Each of three linear axes has three proximity switches that watch one moving flag, so all must lie in one line. One is screwed to an end head 64 mm wide. The other two sit on the axis body, which is only 56 mm wide on the same centreline, and need something between to bring them level. That makes six pieces a year.

The switch's flank is 20 mm high and 24 mm long. Two M3 screws pass through it into the body, one above the other, 8.5 and 16.5 mm below the body's top. The body's side is 24 mm high, with a groove from 14 to 19 mm below the top. The load is only the screws' clamping. The room is dry.

Half the difference in width is (64 - 56)/2 = 4 mm, so 4 mm plate does the job as it comes and no face needs machining. I use 6061, laser-cut and anodised.

The piece is 12 mm wide and 20 mm high with 2 mm corners. It reaches from 2.5 to 22.5 mm below the body's top, so it bridges the 5 mm groove and bears on the side above and below it. The switch then can't tip when its lower screw is tightened over the groove.

Two plain 4.5 mm holes, 8 mm apart, let the M3 screws pass with room to spare. The switch and the body's threads set the position; the packer sets only the distance.

The part in OpenSCAD (millimetres):

```openscad
// Switch packer.

$fn = 96;

BODY_W = 56;
HEAD_W = 64;
SWITCH_SCREWS = [-8.5, -16.5];
PACKER_T = (HEAD_W - BODY_W) / 2;  // sets the switches on the body in line with the one on the idler head
PACKER_W = 12;
PACKER_H = 20;
CLEAR_M4 = 4.5;
CORNER_R = 2;

module packer() {
    linear_extrude(PACKER_T)
        difference() {
            translate([0, (SWITCH_SCREWS[0] + SWITCH_SCREWS[1]) / 2])
                offset(r = CORNER_R)
                    square([PACKER_W - 2 * CORNER_R, PACKER_H - 2 * CORNER_R], center = true);
            for (y = SWITCH_SCREWS)
                translate([0, y])
                    circle(d = CLEAR_M4);
        }
}

packer();
```
